- Two of these beams cross a truck's subframe and carry the slewing base of a side loader. 40 are needed a year.
- Datum: truck's centreline, top of the subframe rails.
- It rests on two rails, 80 wide, centred 363 left and right.
- Its ends meet the side rails' inner faces, 1180 left and right; these rails begin 40 above the datum.
- A 45 mm base plate lies on it, underside 120 above the datum, from 1180 right to 90 left. The slewing axis is 510 right.
- The two beams stand 660 apart, centre to centre. Ties between them and beams running forward meet their sides at 180 and 840 right; one more forward beam meets the front one at 510 right.
- Load: the loader tilts the plate sideways with 110 kN m, shared by both beams.
- Outdoors, with road spray.

Height is fixed at 120, so strength has to come from width and wall. Each beam gets half of the tilting moment, 55 kN m. I size it as if one side of the beam took all of that.

A 200 × 120 × 12.5 hollow section has about 250 cm³ about its flat axis, which gives 220 MPa. S355 leaves a factor of 1.6; mild steel would have almost none.

A closed section also resists twist, which matters because the ties and forward beams push on its sides off-centre. Its upright sides give them a face to weld to.

The piece is one saw cut at each end, 2360 long, with no holes. The side rails leave the lowest 40 mm of each end open, so water can run out.

The model, in CadQuery:

```python
"""Base beam.

x runs along the beam, across the truck, from the centreline; z = 0 is the beam's mid-height, 60 above the top of the subframe rails.
"""

import cadquery as cq

HALF_WIDTH = 1240
BASE_BEAM = (200, 120, 12.5)
SIDE_RAIL = (60, 120, 5)
INNER_Y = HALF_WIDTH - SIDE_RAIL[0]

section = BASE_BEAM
length = 2 * INNER_Y

width, height, wall = section
bore = cq.Workplane("XY").box(length, width - 2 * wall, height - 2 * wall).edges("|X").fillet(wall)

result = cq.Workplane("XY").box(length, width, height).edges("|X").fillet(2 * wall).cut(bore)
```
